The fastest gear after the motor in a model-aircraft servo turns on a fixed 1.0 mm steel pin at up to 3,750 rpm. Datum: its underside on the pin's axis, z up. Sizes in mm.

- Driven by a brass pinion: 9 teeth, module 0.2, shift +0.6, tip 2.4, axis 5.6 toward −y, z −0.1 to 1.9.
- Drives an acetal wheel: 47 teeth, module 0.2, no shift, axis 6.0 toward +y, z 1.05 to 2.05. Below that wheel its shaft is 2.0 across.
- Below: a 2.2 boss at z 0. Above: the next gear on the pin rests on this one at z 2.4.
- Housing: radius 4.96 round the pin.

Pressure angle 20°. The motor stalls at 1.1 mN m. Air ranges from dry to lastingly damp, and the mesh must never bind. Grease is allowed. 200,000 a year.

Tooth loads are small: 1.1 mN m on a 0.9 mm pitch radius is 1.2 N. Plain nylon carries that and forms an unlike pair with both brass and acetal. Its drawback is swelling, so the gear is PA12, a nylon that takes up little water, and the wheel is moulded at its full 9.66 mm.

Plain PA6 would bind in lastingly damp air, even moulded 1% small. Near saturation it grows about 2.5%: the wheel's tip radius would go from 4.78 to 4.90 mm, but the motor pinion's root leaves only 5.6 − 0.71 = 4.89 mm. PA12 grows less than 0.5%, from 4.83 to at most 4.854 mm, so over 0.03 mm stays free at the tip. The flanks lose at most 0.005 × 4.7 × 2 tan 20° = 0.017 mm of their 0.04 mm backlash. PA12 is weaker than dry PA6 but about as strong as damp PA6, so the teeth at their weakest are no worse off.

Centres of 5.6 and 6.0 mm at module 0.2 give 47 teeth on the wheel and 13 on the pinion. The wheel is 9.66 mm across and clears the neighbouring 2.0 mm shaft by 0.17 mm dry and over 0.14 mm damp. Its 0.7 mm face ends 0.35 mm under the driven wheel.

The pinion carries about 4 N. It runs on to z 2.4, so it reaches 0.35 mm past the driven wheel's 1.0 mm face each way, which stiffens its teeth.

One mould half forms wheel, pinion and the 1.03 mm bore. Three gate marks sit in pockets 0.2 mm deep, outside the boss.

The part in CadQuery (millimetres):

```python
"""First gear."""

import math
import cadquery as cq

cover_h = 2.5
middle_h = 13.5
lead_in = 0.3
seam_z = cover_h + middle_h
well_depth = 1.6  # the gear deck lies this far under the upper seam
deck_z = seam_z - well_depth
thrust_h = 0.15
stages = [(0.2, 9, 47), (0.2, 13, 47), (0.3, 9, 31), (0.4, 7, 23)]
mesh_ways = [90, 90, 270, 90]  # from each pinion to its wheel
pressure_angle = 20
shifts = [0.6, 0, 0.55, 0.2]  # pinions out and wheels in, in modules
pinion_tips, wheel_tips = [2.4, 3.1, 3.6, 3.8], [9.66, 9.72, 9.56, 9.58]  # diameters; the first wheel is PA12, which hardly swells, and is moulded full size
backlashes = [0.04, 0.03, 0.025, 0.025]  # off the wheels' teeth; the running play adds about 0.03
pinion_roots = [1.42, 2.16, 2.32, 2.18]  # diameters
root_round = 0.4  # in modules
wheel_clearance = 0.065  # under the pinions' tips
faces = [0.7, 1.0, 1.6, 3.6]  # wheel widths
wheel_gap = 0.35
run_fit, bore_chamfer = 0.03, 0.15
gates, gate_r, gate_pocket_d, gate_pocket_depth = 3, 2.3, 1.4, 0.2
first_z = deck_z + thrust_h
second_z = first_z + faces[0] + wheel_gap
third_z = second_z + faces[1] + wheel_gap
centres = [module * (pinion + wheel) / 2 for module, pinion, wheel in stages]
pin_d = 1.0


def polar(r, angle):
    return r * math.cos(math.radians(angle)), r * math.sin(math.radians(angle))


def funnel(d, size=lead_in):
    """The lead-in at the mouth of a hole that runs along +z."""
    return cq.Solid.makeCone(d / 2 + size, d / 2, size)


def involute_teeth(module, teeth, profile_shift, backlash, tip_r, root_r, phase):
    """A spur gear's outline with fully rounded roots, and the middle of one tooth at the angle phase."""
    alpha = math.radians(pressure_angle)
    pitch_r = module * teeth / 2
    base_r = pitch_r * math.cos(alpha)
    thickness = module * (math.pi / 2 + 2 * profile_shift * math.tan(alpha)) - backlash

    def half_angle(r):
        roll = math.acos(min(base_r / r, 1))
        return math.degrees(thickness / (2 * pitch_r) + math.tan(alpha) - alpha - math.tan(roll) + roll)

    start_r = max(root_r + root_round * module, base_r)
    radii = [start_r + (tip_r - start_r) * k / 4 for k in range(5)]
    half_gap = 180 / teeth - half_angle(start_r)
    outline = cq.Workplane("XY").moveTo(*polar(start_r, phase - half_angle(start_r)))
    for k in range(teeth):
        middle = phase + k * 360 / teeth
        rising = [polar(r, middle - half_angle(r)) for r in radii]
        falling = [polar(r, middle + half_angle(r)) for r in reversed(radii)]
        root = [polar(start_r - (start_r - root_r) * down, middle + 180 / teeth - half_gap * across) for across, down in (polar(1, a) for a in range(0, 181, 30))]
        outline = (
            outline.spline(rising[1:], includeCurrent=True)
            .threePointArc(polar(tip_r, middle), falling[0])
            .spline(falling[1:], includeCurrent=True)
            .spline(root[1:], includeCurrent=True)
        )
    return outline.close()


def pinion_teeth(stage):
    module, teeth, _ = stages[stage]
    return involute_teeth(module, teeth, shifts[stage], 0, pinion_tips[stage] / 2, pinion_roots[stage] / 2, mesh_ways[stage])


def wheel_teeth(stage):
    module, _, teeth = stages[stage]
    root_r = centres[stage] - pinion_tips[stage] / 2 - wheel_clearance
    return involute_teeth(module, teeth, -shifts[stage], backlashes[stage], wheel_tips[stage] / 2, root_r, mesh_ways[stage] + 180 + 180 / teeth)


stage = 0
height = third_z - first_z
shaft_d = pin_d

gear = wheel_teeth(stage).extrude(faces[stage])
gear = gear.union(pinion_teeth(stage + 1).extrude(height))
gear = gear.cut(cq.Workplane("XY").circle((shaft_d + run_fit) / 2).extrude(height))
gear = gear.cut(funnel(shaft_d + run_fit, bore_chamfer))
# Pockets that sink the gate marks under the running face
gear = gear.cut(
    cq.Workplane("XY")
    .polarArray(gate_r, 0, 360, gates)
    .circle(gate_pocket_d / 2)
    .extrude(gate_pocket_depth)
)

result = gear
```
